- Joins a servo motor to the back of a gear reducer, on one axis, in a robot's shoulder joint.
- Motor: pilot 70 across and 2.5 high, four M5 clearance holes on a 92 circle, 104 across its corners. The shaft stands 25 mm out of the flange face, and has a shoulder 10 mm out.
- Reducer: recess 80 across and 2 deep in its back, M5 threads on the same 92 circle. The socket for the shaft is in the reducer's turning input, 19.2 mm deep from that face, with a seat for the shaft's shoulder 4 mm deep. An end screw draws the input against the shoulder. In its right place the input has 0.2 mm of room either way along the axis.
- The assembled drive slides into the arm through a 106 mm bore.
- Torque: 7.2 Nm at the motor's peak.
- Closed, dry room; 600 a year.

The two pilots differ, 70 on the motor and 80 on the reducer, so a ring has to centre one on the other. Turning makes both diameters true to each other, and 6061 is ample for 7.2 Nm.

The thickness follows from the shaft's shoulder. It stands 10 mm out and its seat lies 4 deep, so a 6 mm ring holds the reducer's input in its right place. The shaft then goes in by 19 and leaves 0.2 at the bottom of its socket. A 5 mm ring would push the input 1 mm too deep, and with 0.2 of room it would strike before the faces met. A 7 mm ring would draw it back too far by as much.

The bore takes the motor's pilot. On the other side a spigot 1.5 high enters the 2 mm recess, so the flat faces seat and not the spigot's end. The outside is 104, the same as the motor's corners, and passes the 106 bore with 1 mm all round. Four plain holes let the motor's own screws run through into the reducer, so the ring needs no threads.

CAD program (CadQuery, mm):

```python
"""Motor adapter."""

import cadquery as cq

CLEAR = {3: 3.4, 4: 4.5, 5: 5.5, 6: 6.6, 12: 13.5}
LEAD_IN = 0.5
SLIP = 0.04
M750 = dict(corner=104, pilot=70, pcd=92, screw=5)
ADAPTER_T = 6
ADAPTER_PILOT = 80

piece = (
    cq.Workplane("XY")
    .circle(M750["corner"] / 2)
    .extrude(ADAPTER_T)
    .edges("%CIRCLE")
    .chamfer(LEAD_IN)
)

piece = (
    piece.faces(">Z")
    .workplane(origin=(0, 0, 0))
    .circle((ADAPTER_PILOT - SLIP) / 2)
    .extrude(1.5)
    .faces(">Z")
    .edges()
    .chamfer(LEAD_IN)
)

piece = (
    piece.faces(">Z")
    .workplane(origin=(0, 0, 0))
    .hole(M750["pilot"])
    .edges("%CIRCLE")
    .edges(cq.selectors.RadiusNthSelector(0))
    .chamfer(LEAD_IN)
)

result = (
    piece.faces("<Z")
    .workplane(origin=(0, 0, 0))
    .polarArray(M750["pcd"] / 2, 45, 360, 4)
    .hole(CLEAR[M750["screw"]])
)
```
